We need the main body of an electric gripper, 400 a year, for dry rooms. Datum: centre of the gripper's mounting face, z toward the fingertips, x along the opening.

- Four 4 mm pivot pins along y, at x ±20, z 110.5 and x ±10, z 125.5. Links 25 mm wide over their thrust faces swing on them from upright to 45° outward. An outer pin carries about 480 N at full grip.
- A slider 25 mm wide runs along z on the centre line. Its top must stop at z 121.15.
- The drive's carrier, 33 x 27 x 30 mm, stands from z 58.6 to 88.6 with its rear face at y 13.5. It brings 910 N of thrust. A 32 mm gearmotor hangs below it.
- The foot cap meets the body at z 19.5. Flat covers close both faces at y ±18.5.
- A 30 x 52 mm circuit board sits on the −x side, centred at z 52. Its cover spans z 10 to 86; two M2 screws at y ±14.5, z 82.5 and two 2.5 mm pins at y ±9, z 82 join it to the body.
- The +x side takes an adapter: four M4 at y ±9, z 34 and 78, with 3 mm pins at y 0.

Pivots, slider and carrier must agree in position, so one piece holds them all. It is milled from 6061-T6 bar and anodised; 400 a year doesn't repay a casting die, and these faces would be machined anyway.

The drive bay is 34 mm wide and open at the front, so the whole drive slides in. Its back wall ties the two legs together. It is 5 mm thick where the carrier bears and 2 mm behind the motor. Two 3 mm dowels there take 455 N each.

The guide is 25.03 mm wide, which leaves the slider 0.03 mm. Each link slot is 25.2 mm wide, 0.1 mm of play a side. Between the slots stands a 7.5 mm bridge. The slider stops against the guide's roof in the front and rear cheeks.

Root holes are 3.99 mm in the front cheek, to grip the pins, and 4.01 mm in the rear one, so the pins can enter. Four lugs in the side pocket carry the board. Two pairs of shallow recesses break the +x edges.

The part in build123d (millimetres):

```python
"""Frame."""

import math
from build123d import *

BODY_X, BODY_Y, TOP_Z = 26.75, 22.5, 132.5  # half width, half thickness, height
HEAD = [(BODY_X, 98.5, 10), (33, 108, 7.5), (19, TOP_Z, 5)]  # neck, flare and top corner: x, z, radius
BASE_H = 19.5
COVER_T = 4
FRAME_Y = BODY_Y - COVER_T
FACE_SCREWS = [(x, z) for z in (47, 90.2) for x in (-20, 20)]
RECESSES = [(21, 55, 84.7), (23.75, 21.5, 51.5)]  # floor x, from z, to z
RECESS_Y, RECESS_R = 14, 4.1  # the recesses run outward from this y, front and rear; corner radius
LEAD_IN = 0.3
CORNER_R, SMALL_R, DEEP_R = 3.25, 2.1, 4.1  # milled inside corners
OUTER_ROOT = (20, 110.5)  # x, z
SHORT_SIDE = (-10, 15)  # from an outer pivot to the inner one
INNER_ROOT = (OUTER_ROOT[0] + SHORT_SIDE[0], OUTER_ROOT[1] + SHORT_SIDE[1])
ROOTS = [(side * x, z) for side in (1, -1) for x, z in (OUTER_ROOT, INNER_ROOT)]
LINK_Y = 12
PIN_SLIP = 4.01
PIN_PRESS = 3.99
BUSH_FLANGE = (7.5, 0.5)
ROOT_PLAY = 0.1
ROOT_FLANGE_Y = LINK_Y + BUSH_FLANGE[1]
SHOE_Z = 114
TRAVEL = 10.75
OVERTRAVEL = 0.15
YOKE_X = 12.5
GUIDE_PLAY = 0.03
YOKE_TOP = 7
YOKE_BOTTOM = -12
BAY_X, GUIDE_X = 17, YOKE_X + GUIDE_PLAY / 2
PAD_Y, BACK_Y = 13.5, 16.5  # the bay's back wall ties both legs together; the carrier sits on its pad
OPEN_STOP_Z = SHOE_Z + YOKE_TOP + OVERTRAVEL
SHUT_STOP_Z = SHOE_Z + YOKE_BOTTOM - TRAVEL - OVERTRAVEL
ROOF_Z, GUIDE_FROM = SHUT_STOP_Z + 1.2, SHUT_STOP_Z - 4.5
SLOT_Y = ROOT_FLANGE_Y + ROOT_PLAY
BRIDGE_X, LIP_Z, PIN_SLIP_DEPTH = 3.75, 109.5, 8
WELLS = [(30.3, 106, CORNER_R), (27.5, 102.5, CORNER_R), (23.5, 98, DEEP_R)]  # room for the hubs: reach, floor, corner
SIDE_MOUNT_Z = (34, 78)
SIDE_MOUNT = [(y, z) for z in SIDE_MOUNT_Z for y in (-9, 9)]  # M4, with a dowel hole between each pair
RETAINER_T = 2.5
CARRIER_H = 30
CARRIER_TOP = SHUT_STOP_Z - RETAINER_T
CARRIER_Z = CARRIER_TOP - CARRIER_H
PAD_FROM = CARRIER_Z + 1
FIXING_X, CARRIER_SCREW_SINK = 13.5, 3.2
CARRIER_SCREWS = [(side * FIXING_X, z) for z in (5.5, 22.5) for side in (-1, 1)]  # M3 from the rear: they draw the carrier onto its pad
CARRIER_DOWELS = [(side * FIXING_X, 14) for side in (-1, 1)]  # they place the drive unit and take its thrust
CARRIER_DOWEL_PRESS = 2.98
BASE_SCREWS = [(x, y) for x in (-20, 20) for y in (-11, 11)]
BASE_DOWELS = [(19.5, -16), (-19.5, 16)]
DOWEL_L = 6
DOWEL_PRESS = 2.48
DOWEL_SLIP = 2.53
MOUNT_DOWEL = (3, 4.5)
LID_FROM = 10
LID_SCREWS = [(y, z) for z in (13.5, 82.5) for y in (-14.5, 14.5)]
LID_DOWELS = [(y, 82) for y in (-9, 9)]  # they place the circuit board's cover
BOARD_W = 30
BOARD_L = 52
BOARD_Z = 52
BOARD_X, POCKET_X = -BODY_X + 2, -BODY_X + 3.5  # the lugs that carry it, and the floor under it
POCKET_Y, POCKET_TOP, LUG_R = BOARD_W / 2 + 0.5, BOARD_Z + BOARD_L / 2 + 0.5, 2.75
BOARD_SCREW_X, BOARD_SCREW_ROWS = 12, (-12.5, 23)
BOARD_SCREWS = [(x, y) for y in BOARD_SCREW_ROWS for x in (-BOARD_SCREW_X, BOARD_SCREW_X)]
PITCH = {2: 0.4, 3: 0.5, 4: 0.7}
CAP_SEAT = {2: (2.4, 4), 3: (3.4, 6)}  # clearance hole, counterbore
TAP_DEPTH = dict(face=5, lid=4.3, base=7, mount=8, side=6.5, retainer=6.3, carrier=7)
REAM_SPARE, DRILL_POINT = 0.8, 140
DOWN = Rot(180, 0, 0)
RIGHT = Rot(0, 90, 0)
LEFT = Rot(0, -90, 0)
FRONT = Rot(90, 0, 0)
BACK = Rot(-90, 0, 0)


def outline(corners):
    """A polygon whose corners (u, v, radius) are rounded."""
    with BuildSketch() as sketch:
        with BuildLine():
            Polyline(*[corner[:2] for corner in corners], close=True)
        make_face()
        for u, v, radius in (corner for corner in corners if len(corner) == 3):
            fillet(sketch.vertices().sort_by_distance((u, v, 0))[0], radius)
    return sketch.sketch


def symmetric(half):
    return outline(half + [(-corner[0], *corner[1:]) for corner in reversed(half)])


def panel(u0, u1, v0, v1, *radius):
    return outline([(u0, v0, *radius), (u1, v0, *radius), (u1, v1, *radius), (u0, v1, *radius)])


def extrude_x(sketch, x0, x1, mode=Mode.ADD):
    extrude(Plane.YZ.offset(x0) * sketch, x1 - x0, dir=(1, 0, 0), mode=mode)


def extrude_y(sketch, y0, y1, mode=Mode.ADD):
    extrude(Plane.XZ.offset(-y0) * sketch, y1 - y0, dir=(0, 1, 0), mode=mode)


def extrude_z(sketch, z0, z1, mode=Mode.ADD):
    extrude(Plane.XY.offset(z0) * sketch, z1 - z0, dir=(0, 0, 1), mode=mode)


def turn(profile, mode=Mode.ADD):
    """Revolves a profile of (diameter, z) about the z axis."""
    revolve(Plane.XZ * outline([(d / 2, z) for d, z in profile]), Axis.Z, mode=mode)


def holes(points, facing, profile):
    """Cuts a hole of profile (diameter, depth) at each point of a face that looks toward facing."""
    with BuildPart(mode=Mode.PRIVATE) as tool:
        turn([(0, 0), *[(d, -depth) for d, depth in profile], *([(0, -profile[-1][1])] if profile[-1][0] else [])])
    with Locations(*[Pos(*point) * facing for point in points]):
        add(tool.part, mode=Mode.SUBTRACT)


def mouth(d):
    return [(d + 2 * LEAD_IN, 0), (d, LEAD_IN)]


def point_length(d):
    return d / 2 / math.tan(math.radians(DRILL_POINT / 2))


def tap_drill(d, depth):
    """Diameter and full depth of the hole under a blind thread."""
    return round(d - PITCH[d], 2), depth + 2 * PITCH[d]


def ream_drill(d, depth):
    return round(d - 0.2, 1), depth + REAM_SPARE


def blind(d, depth, pilot):
    drill, deep = pilot(d, depth)
    return mouth(d) + [(d, depth), (drill, depth), (drill, deep), (0, deep + point_length(drill))]


def tapped(d, use):
    return blind(d, TAP_DEPTH[use], tap_drill)


def counterbored(d, sink, length):
    clear, head = CAP_SEAT[d]
    return [(head, 0), (head, sink), (clear, sink), (clear, length)]


def housing_outline():
    return symmetric([(BODY_X, BASE_H), *HEAD])


def drive_bay(top):
    return symmetric([(BAY_X, BASE_H - 3 * DEEP_R), (BAY_X, top, DEEP_R)])


def yoke_guide():
    return panel(-GUIDE_X, GUIDE_X, GUIDE_FROM, OPEN_STOP_Z, DEEP_R)


def on_carrier(places):
    return [(x, CARRIER_Z + z) for x, z in places]


def recess(side, z0, z1):
    return panel(side * RECESS_Y, side * (BODY_Y + 2 * RECESS_R), z0, z1, RECESS_R)


def cut_recesses(*sides):
    for side in sides:
        for floor, z0, z1 in RECESSES:
            extrude_x(recess(side, z0, z1), floor, BODY_X + 1, Mode.SUBTRACT)


def board_pocket():
    return symmetric([(POCKET_Y, LID_FROM), (POCKET_Y, POCKET_TOP, SMALL_R)])


def board_relief():
    """The room under the controller, which leaves four lugs standing."""
    low, high = (BOARD_Z + row for row in BOARD_SCREW_ROWS)
    tip, nose = BOARD_SCREW_X - LUG_R, LUG_R - 0.25
    return symmetric([(POCKET_Y, LID_FROM), (POCKET_Y, low - LUG_R, SMALL_R), (tip, low - LUG_R, nose), (tip, low + LUG_R, nose),
                      (POCKET_Y, low + LUG_R, SMALL_R), (POCKET_Y, high - LUG_R, SMALL_R), (tip, high - LUG_R, nose), (tip, POCKET_TOP, SMALL_R)])


with BuildPart() as frame:
    extrude_y(housing_outline(), -FRAME_Y, FRAME_Y)
    extrude_y(drive_bay(ROOF_Z), -FRAME_Y, PAD_Y, Mode.SUBTRACT)
    extrude_y(drive_bay(PAD_FROM), PAD_Y, BACK_Y, Mode.SUBTRACT)
    extrude_y(yoke_guide(), -FRAME_Y, FRAME_Y, Mode.SUBTRACT)
    front = frame.edges().group_by(Axis.Y)[0]
    chamfer([e for e in front if abs(e.center().X) < BAY_X + 1 and e.center().Z < OPEN_STOP_Z + 1], LEAD_IN)
    for side in (1, -1):
        extrude_y(panel(side * BRIDGE_X, side * 2 * BODY_X, LIP_Z, TOP_Z + 1), -SLOT_Y, SLOT_Y, Mode.SUBTRACT)
    for reach, floor, corner in WELLS:
        extrude_z(panel(-reach, reach, -SLOT_Y, SLOT_Y, corner), floor, LIP_Z, Mode.SUBTRACT)
    cut_recesses(1, -1)
    extrude_x(board_pocket(), -BODY_X, BOARD_X, Mode.SUBTRACT)
    extrude_x(board_relief(), BOARD_X, POCKET_X, Mode.SUBTRACT)
    holes([(x, FRAME_Y, z) for x, z in ROOTS], BACK, mouth(PIN_SLIP) + [(PIN_SLIP, PIN_SLIP_DEPTH)])
    holes([(x, -FRAME_Y, z) for x, z in ROOTS], FRONT, mouth(PIN_PRESS) + [(PIN_PRESS, 2 * FRAME_Y - PIN_SLIP_DEPTH)])
    for side, facing in ((-1, FRONT), (1, BACK)):
        holes([(x, side * FRAME_Y, z) for x, z in FACE_SCREWS], facing, tapped(2, "face"))
    holes([(x, y, BASE_H) for x, y in BASE_SCREWS], DOWN, tapped(3, "base"))
    holes([(x, y, BASE_H) for x, y in BASE_DOWELS], DOWN, blind(DOWEL_SLIP, DOWEL_L / 2 + 0.5, ream_drill))
    holes([(-BODY_X, y, z) for y, z in LID_SCREWS if z > BASE_H], LEFT, tapped(2, "lid"))
    holes([(BOARD_X, y, BOARD_Z + up) for y, up in BOARD_SCREWS], LEFT, mouth(2) + [(2, -BOARD_X - BAY_X)])
    holes([(BODY_X, y, z) for y, z in SIDE_MOUNT], RIGHT, tapped(4, "side"))
    holes([(BODY_X, 0, z) for z in SIDE_MOUNT_Z], RIGHT, blind(*MOUNT_DOWEL, ream_drill))
    holes([(-BODY_X, y, z) for y, z in LID_DOWELS], LEFT, blind(DOWEL_PRESS, DOWEL_L / 2, ream_drill))
    holes([(x, FRAME_Y, z) for x, z in on_carrier(CARRIER_SCREWS)], BACK, counterbored(3, CARRIER_SCREW_SINK, FRAME_Y - PAD_Y))
    holes([(x, FRAME_Y, z) for x, z in on_carrier(CARRIER_DOWELS)], BACK, mouth(CARRIER_DOWEL_PRESS) + [(CARRIER_DOWEL_PRESS, FRAME_Y - PAD_Y)])

result = frame.part
```
